- An operator sets a grinder's table speed with a lever and wants to find the same setting again. This scale shows how far the lever is turned.
- Datum: the lever's axis, where it leaves the flat front wall of a cast aluminium box.
- The lever's hub is 60 mm in diameter and starts 2 mm in front of the wall. It turns 90°.
- A screw hole in the hub's rim serves as the mark. It points 45° right of upright when shut, and 45° left when fully open.
- The lever itself sweeps below the axis.
- Above the axis the wall is flat for 200 mm, and to the left for 145 mm. It has no holes there for the scale.
- No load. Oily hands and wet rags wipe over it.
- 60 a year.

The lever sweeps below the axis and the mark above it, so the scale is a sector above the hub, 80° wide. Its inner radius of 46 mm leaves 16 round the hub for fingers and a cloth. The outer radius is 88.

It is cut from 1 mm aluminium sheet and bonded to the wall, since there are no holes and no load. At 1 mm it also lies behind the hub's rear face, which stands 2 off the wall.

Eleven ticks, 7.5° apart, cover the middle 75° of the mark's way. The stops themselves need none, as each lies one step beyond the last tick. Nine ticks over the middle 60° would leave 15° between each stop and the nearest tick, twice the usual step, and a setting there would be hard to find again. The outermost ticks, at 52.5° and 127.5° in the program, lie 2.5° inside the sector's ends. Each tick is 14 long and 0.5 wide, between radii of 66 and 80.

The ticks are engraved 0.3 deep. Print would wear off under oily rags, but a groove stays. The laser engraves them and cuts the outline in the same set-up, so the scale sits true to its edges. Those edges and the four corners stand 1 proud of the wall where hands wipe, and could cut if they were left sharp. They are broken by 0.3 with a file before the scale is bonded on; the model shows them square.

The model, in OpenSCAD:

```openscad
// Throttle dial. The origin is on the wall, at the lever's axis; y is up, and z points out of the wall.
// The outline's edges and corners are drawn square, and broken by 0.3 before bonding.

$fn = 360;

DIAL_TICKS = [for (k = [0:10]) 52.5 + 7.5 * k];
DIAL_TICK_RADII = [66, 80];
DIAL_RADII = [46, 88];
DIAL_ANGLES = [50, 130];
THICKNESS = 1;
TICK_WIDTH = 0.5;
TICK_DEPTH = 0.3;
eps = 0.01;

module sector() {
    rotate([0, 0, DIAL_ANGLES[0]])
        rotate_extrude(angle = DIAL_ANGLES[1] - DIAL_ANGLES[0])
            translate([DIAL_RADII[0], 0])
                square([DIAL_RADII[1] - DIAL_RADII[0], THICKNESS]);
}

module tick() {
    translate([DIAL_TICK_RADII[0], -TICK_WIDTH / 2, THICKNESS - TICK_DEPTH])
        cube([DIAL_TICK_RADII[1] - DIAL_TICK_RADII[0], TICK_WIDTH, TICK_DEPTH + eps]);
}

difference() {
    sector();
    for (angle = DIAL_TICKS)
        rotate([0, 0, angle])
            tick();
}
```
